A control box, 282 mm high, hangs on the flat wall of a chemical cabinet, and this is the side that lies against it. Positions are depth behind the box's cover gasket, then height from mid-height. The box's back has its inner face at depth 118; top and bottom have theirs at ±131; all are 10 mm polypropylene and welded on. Four M6 screws come through the cabinet's wall at depths 18 and 68, heights ±111, and carry about 3 kg. Already in that wall are glands with 15 mm hexagons, at 97/−105, −81, −57 and 48/25, 49, 73, 97. Once the box hangs, a switch with a 14 mm hexagon, 13 mm long, and a 44 mm body beyond it is screwed in from inside the box at 33/−30. The glands must stay reachable with a socket spanner from inside the box. It is dry inside. Build rate: 40 a year.

Glands and switch are fixed in the cabinet's wall, so this side only has to let them through. I give the spanner 28 mm. Separate holes of that size would run into one another at 24 mm pitch, so each row gets one slot, 28 mm wide: 76 mm long for the three glands and 100 mm for the four. The switch gets a 28 mm round hole. The cabinet's wall behind closes all three. The switch's 44 mm body can't pass its hole, but it goes in after the box and stands 3 mm clear of this side.

Polypropylene sheet of 10 mm welds to the neighbours, and the router cuts everything from one face. The panel is 121 mm deep and 268 mm high, so it enters back, top and bottom by 3 mm each and places itself for welding.

The rear slot still leaves 10 mm to the panel's edge. Four 6.6 mm holes take the M6 screws, 222 mm apart in height, where 3 kg loads them little.

CAD program (FreeCAD, mm):

```python
"""Box inner side. x runs back from the cabinet's front, so it is 22 more than the depth behind the cover gasket;
y is the height from the box's middle, and z = 0 is the face on the cabinet's wall."""

import FreeCAD as App
import Part
from FreeCAD import Vector

CLEARANCE = {3: 3.4, 4: 4.5, 5: 5.5, 6: 6.6}  # ISO 273 holes, by the screw's thread
WALL = 10
DADO = 3
BOX_H = 282
BOX_Z = 445
BOX_FRONT = 15
BOX_BACK = 150
COVER_T = 5
COVER_GASKET_FITTED = 2
BOX_WALL_Y = BOX_FRONT + COVER_T + COVER_GASKET_FITTED
BOX_WALL_D = BOX_BACK - WALL + DADO - BOX_WALL_Y
BOX_BOTTOM = BOX_Z - BOX_H / 2
BOX_BOLTS = [(y, z) for z in (556, 334) for y in (40, 90)]  # through the cabinet's wall
PLATE_T = 4
PLATE_BOSS_L = 11
PLATE_Y = BOX_BACK - WALL - PLATE_BOSS_L - PLATE_T
BLOCK_Z = BOX_BOTTOM + WALL
OUTLET_H = 6
PILOT_STATIONS = [26, 50, 74]
AIR_GLANDS = [(PLATE_Y - OUTLET_H, BLOCK_Z + s) for s in PILOT_STATIONS]  # y and z in the cabinet's wall
CABLE_GLANDS = [(70, z) for z in (470, 494, 518, 542)]
CABLE_GLAND_WINDOW = 28
DRAUGHT_TAP = (55, 415)


def make_box_outer_side():
    height = BOX_H - 2 * (WALL - DADO)
    return Part.makeBox(BOX_WALL_D, height, WALL, Vector(BOX_WALL_Y, -height / 2, 0))


def make_slot(x, low, high, width):
    """A slot along Y through the wall, from centre to centre."""
    r = width / 2
    edges = [
        Part.LineSegment(Vector(x + r, low, 0), Vector(x + r, high, 0)).toShape(),
        Part.Arc(Vector(x + r, high, 0), Vector(x, high + r, 0), Vector(x - r, high, 0)).toShape(),
        Part.LineSegment(Vector(x - r, high, 0), Vector(x - r, low, 0)).toShape(),
        Part.Arc(Vector(x - r, low, 0), Vector(x, low - r, 0), Vector(x + r, low, 0)).toShape(),
    ]
    return Part.Face(Part.Wire(edges)).extrude(Vector(0, 0, WALL))


side = make_box_outer_side()
cuts = [Part.makeCylinder(CLEARANCE[6] / 2, WALL, Vector(y, z - BOX_Z, 0)) for y, z in BOX_BOLTS]

# glands and exhaust switch stand through these
for (y, low), *_, (_, high) in (AIR_GLANDS, CABLE_GLANDS):
    cuts.append(make_slot(y, low - BOX_Z, high - BOX_Z, CABLE_GLAND_WINDOW))
cuts.append(Part.makeCylinder(CABLE_GLAND_WINDOW / 2, WALL, Vector(DRAUGHT_TAP[0], DRAUGHT_TAP[1] - BOX_Z, 0)))

result = side.cut(cuts)
Part.show(result)
```
